- Holds an end-of-travel buffer out from an aluminium part, so that it meets the moving beam at the right place.
- The buffer's base must stand 44 mm off the mounting face.
- Mounting face: an M10 thread, 15 mm deep. Two of the faces are flats 52 mm high and 20 mm wide; the third ends 20 to 22 mm from the thread's axis on two sides.
- Buffer: a rubber barrel with a base of up to 40 mm diameter and an M10 stud 12 mm long.
- Load: 220 J over 22 mm, a mean of 10 kN along the axis; allow 20 kN at the peak.
- Must be tightened by hand tools with little room round it.
- Needed: three per robot, 450 a year.

The post is a solid cylinder, 48 mm in diameter and 44 mm long. That supports the whole 40 mm base and fits the height of the 52 mm flats, though it overhangs their 20 mm width by 14 mm on each side. About 830 mm² still bears there, so 20 kN gives 24 N/mm², which aluminium stands easily. On the third face it overhangs by only 2 to 4 mm.

It is turned from mild steel bar with its M10 stud in one piece, 12 mm long. Next to the shoulder the stud is necked to 7.8 mm for 3 mm, so the thread ends early and the shoulder seats flat. The other end has an M10 thread, 15 mm deep, for the buffer.

For tightening, a cross hole of 8 mm, 12 mm above the shoulder, takes a tommy bar, and stays clear of the thread above. The post is blackened.

The model, in build123d:

```python
"""Buffer post."""

from build123d import *

X = Vector(1, 0, 0)
Z = Vector(0, 0, 1)
DOWN = (Align.CENTER, Align.CENTER, Align.MAX)
LEAD_IN = 0.5
PITCH = {3: 0.5, 4: 0.7, 5: 0.8, 6: 1, 8: 1.25, 10: 1.5, 16: 2, 20: 2.5}
BUFFER_STUD = 12
BUFFER_POST_D, BUFFER_POST_L, BUFFER_POST_BAR = 48, 44, 8  # the last is the hole for a tommy bar


def frame(origin, z, x=None):
    return Plane(origin=origin, x_dir=x, z_dir=z).location


def spots(way, points):
    """Places on a face that looks along way."""
    return [frame(point, way) for point in points]


def level(points, z=0):
    return spots(Z, [(x, y, z) for x, y in points])


def drill(places, diameter, depth):
    with Locations(*places):
        Cylinder(diameter / 2, depth, align=DOWN, mode=Mode.SUBTRACT)


def tap(places, size, depth, pitch=None):
    """A blind thread, drilled three pitches deeper."""
    pitch = pitch or PITCH[size]
    drill(places, size, depth)
    drill(places, size - pitch, depth + 3 * pitch)


def outline(corners, mode=Mode.ADD):
    """A polygon in the running sketch; a corner's third number is its radius."""
    points = [Vector(corner[:2]) for corner in corners]
    if sum(a.cross(b).Z for a, b in zip(points, points[1:] + points[:1])) < 0:
        corners, points = corners[::-1], points[::-1]
    face = Face(Wire.make_polygon(points))
    for corner, point in zip(corners, points):
        if len(corner) > 2 and corner[2]:
            face = face.fillet_2d(corner[2], [face.vertices().sort_by_distance(point)[0]])
    add(face, mode=mode)


def turned(profile):
    """Revolves a profile of (radius, z) about z."""
    with BuildSketch(Plane.XZ) as section:
        outline(profile)
    revolve(section.sketch, axis=Axis.Z)


rim, c = BUFFER_POST_D / 2, LEAD_IN
with BuildPart() as post:
    turned([(0, -BUFFER_STUD), (4, -BUFFER_STUD), (5, 1 - BUFFER_STUD), (5, -3), (3.9, -3), (3.9, 0), (rim - c, 0), (rim, c), (rim, BUFFER_POST_L - c), (rim - c, BUFFER_POST_L), (0, BUFFER_POST_L)])
    tap(level([(0, 0)], BUFFER_POST_L), 10, BUFFER_STUD + 3)
    drill(spots(X, [(rim, 0, 12)]), BUFFER_POST_BAR, BUFFER_POST_D)

result = post.part
```
